Eight of these hold the four doors of a casting container shut, two to a door, so 2,400 are needed a year.

The door's top rail is a 25.4 mm square tube with 4 mm corner radii. Take its underside and centreline, with the door shut, as datum.

- The rail's end stops 10.5 mm from the side of a corner post, give or take 1.5 mm. The part sits on that side, which reaches 30.9 mm outward and 19.9 mm inward of the centreline.
- The door's weight rests on its pivots, not here.
- Lifting the door by 27 mm must free the rail to swing outward. It must not fall inward, even then.
- Shut, each rail end pushes outward with 110 N.
- A returning door should find its way in.
- A container stacked above comes down to 55 mm over the datum.

Press dies are not available.

A J-shaped cradle does all this without a moving part. It is mild-steel flat bar, 25.4 x 4 mm, cut and bent cold, with 4 mm inside radii that match the rail's corners.

The inside is 27.4 mm wide, so the rail has 1 mm of play on each side, and the floor lies 1 mm beneath it to keep the door's weight on the pivots.

The lip ends 20 mm above the datum, so the 27 mm lift clears it by 7 mm. Its last 8 mm flares outward at 35°, which widens the mouth by about 5 mm for the returning rail. The back rises to 44 mm. It still overlaps the lifted rail by 17 mm, and stays 11 mm under a stacked container.

The push of 110 N acts at most 14 mm above the middle of the floor, which gives about 23 MPa at the foot of the lip. The 4 mm thickness is for knocks.

CAD program (CadQuery, mm):

```python
"""Keeper. The lip leads the door in and holds it shut; the taller back stops the lifted one from falling inward.

Z = 0 is the underside of the keeper's floor, 5 mm below the underside of the shut door's top rail.
Y = 0 is the rail's centreline, and +Y points inward.
"""

import math

import cadquery as cq

TUBE = 25.4
KEEPER_W, KEEPER_T, KEEPER_R = 25.4, 4, 4
KEEPER_BACK, KEEPER_LIP, KEEPER_PLAY = 49, 16, 1
LEAD_IN, LEAD_IN_ANGLE = 8, 35  # the flared tip of the lip
KEEPER_D = TUBE + 2 * (KEEPER_PLAY + KEEPER_T)

half = KEEPER_D / 2
inner = half - KEEPER_T
outer_r = KEEPER_R + KEEPER_T
lean = math.radians(LEAD_IN_ANGLE)
sin, cos = math.sin(lean), math.cos(lean)
setback = KEEPER_R * math.tan(lean / 2)  # from the lip's corner to the ends of its bend

# outer face of the flared tip, from the bend to the end
bend_y, bend_z = -half - setback * sin, KEEPER_LIP + setback * cos
tip_y, tip_z = -half - LEAD_IN * sin, KEEPER_LIP + LEAD_IN * cos

result = (
    cq.Workplane("YZ")
    # outer face, from the back to the lip
    .moveTo(half, KEEPER_BACK)
    .lineTo(half, outer_r)
    .tangentArcPoint((half - outer_r, 0), relative=False)
    .lineTo(-half + outer_r, 0)
    .tangentArcPoint((-half, outer_r), relative=False)
    .lineTo(-half, KEEPER_LIP - setback)
    .tangentArcPoint((bend_y, bend_z), relative=False)
    .lineTo(tip_y, tip_z)
    # inner face, from the lip to the back
    .lineTo(tip_y + KEEPER_T * cos, tip_z + KEEPER_T * sin)
    .lineTo(bend_y + KEEPER_T * cos, bend_z + KEEPER_T * sin)
    .tangentArcPoint((-inner, KEEPER_LIP - setback), relative=False)
    .lineTo(-inner, outer_r)
    .tangentArcPoint((-inner + KEEPER_R, KEEPER_T), relative=False)
    .lineTo(inner - KEEPER_R, KEEPER_T)
    .tangentArcPoint((inner, outer_r), relative=False)
    .lineTo(inner, KEEPER_BACK)
    .close()
    .extrude(KEEPER_W / 2, both=True)
)
```
